- Front wall of a transfer switch's spring mechanism. It fixes the mechanism to the switch deck and carries the motor drive.
- Datum: main shaft axis. The shaft's bronze bush is 22 mm outside.
- Deck: its front face ends at x = -27, with M6 bolts at x = -35, y = ±39. A band 7 mm high rises from it within y = ±23.
- Three pillars with 6 mm ends: (-17, -32), (-17, 34), (8, 34). A spring seat with an 8 x 3 mm end: (23.5, 21.5).
- Drive: M5 studs at (30.5, ±41.5).
- The case leaves room to x = 37 and y = ±47.5. Its locating ribs reach in to y = ±44.2 near x = -8.
- Loads, half of the mechanism's: 365 N at the spring seat, 460 N at the bush, 590 N at the lower pillar. The drive adds 15.8 N m.
- 12,000 a year.

Everything that must stay in line with the shaft meets in this plate, so all its holes are pierced in one flat blank of 3 mm S355. Only the bush's 22 mm seat is punched small and reamed, because the bush is pressed into it.

- **Ears:** two, reaching to x = -41.6, lie on the deck under its own M6 bolts. Between them the edge steps back to x = -26.5, clear of the deck and its band.
- **Thickness:** the most loaded pillar bears with 590 N / (6 x 3) = 33 MPa, so 3 mm is ample. It also gives the pillars' ends a firm edge to be riveted over.
- **Drive studs:** 83 mm apart, so the drive's torque puts 15.8 N m / 83 mm = 190 N on each.
- **Notches:** 6 mm wide and 3.2 deep, top and bottom, take the case's ribs.

It is zinc-plated, with the bush's seat masked to keep its size.

The part in CadQuery (millimetres):

```python
"""Front plate. The deck's M6 bolts, at x = -35, clamp its two ears on the deck."""

import cadquery as cq

SIDES = (1, -1)
CLEAR = {2.2: 2.6, 2.9: 3.3, 3: 3.4, 3.5: 4, 4: 4.5, 4.2: 4.6, 6: 6.6}
DECK_X = -112
BAND_HALF = 23
TIE_LEFT = -83
TIE_RIGHT = 77
TIE_Y = 39
TIES = [(x, s * TIE_Y) for x in (TIE_LEFT, TIE_RIGHT) for s in SIDES]
BUSH_OUT = 22
PLATE_T = 3
FRAME_LEFT, FRAME_RIGHT, FRAME_HALF, FRAME_NOTCH = -26.5, 36.4, 47.2, (-13, -7, 44)
FRAME_EAR = 6.6
FRAME_BOLTS = [(DECK_X + x, y) for x, y in TIES[2:]]
PIVOT = (-17, -32)
ANCHOR = (23.5, 21.5)
PILLARS = [PIVOT, (-17, 34), (8, 34)]
PILLAR_TENON = 6
PIVOT_PLAY = 0.1
SEAT_T = 3
SEAT_TENON = 8
FIXINGS = [(30.5, s * 41.5) for s in SIDES]
STANDOFF_STUD = (5, 9)


def frame_holes():
    """The bush's seat, and holes for the deck's M6 bolts and the ends of pillars and spring seat."""
    return (
        cq.Workplane("XY")
        .circle(BUSH_OUT / 2)
        .pushPoints(FRAME_BOLTS).circle(CLEAR[6] / 2)
        .pushPoints(PILLARS).circle(PILLAR_TENON / 2)
        .pushPoints([ANCHOR]).rect(SEAT_TENON + 0.2, SEAT_T + 0.2)
        .extrude(PLATE_T)
    )


notch_left, notch_right, notch = FRAME_NOTCH
ear_left, ear_inner = FRAME_BOLTS[0][0] - FRAME_EAR, BAND_HALF + 1
upper = [(FRAME_RIGHT, FRAME_HALF), (notch_right, FRAME_HALF), (notch_right, notch), (notch_left, notch), (notch_left, FRAME_HALF),
         (ear_left, FRAME_HALF), (ear_left, ear_inner), (FRAME_LEFT, ear_inner)]


def in_notch(edge):
    return notch_left - 1 < edge.Center().x < notch_right + 1


plate = (
    cq.Workplane("XY")
    .polyline(upper + [(x, -y) for x, y in reversed(upper)])
    .close()
    .extrude(PLATE_T)
)
plate = plate.edges("|Z").filter(lambda e: not in_notch(e)).fillet(5)
plate = plate.edges("|Z").filter(in_notch).fillet(PLATE_T / 2)

fixing_holes = (
    cq.Workplane("XY")
    .pushPoints(FIXINGS)
    .circle((STANDOFF_STUD[0] + PIVOT_PLAY) / 2)
    .extrude(PLATE_T)
)
result = plate.cut(fixing_holes).cut(frame_holes())
```
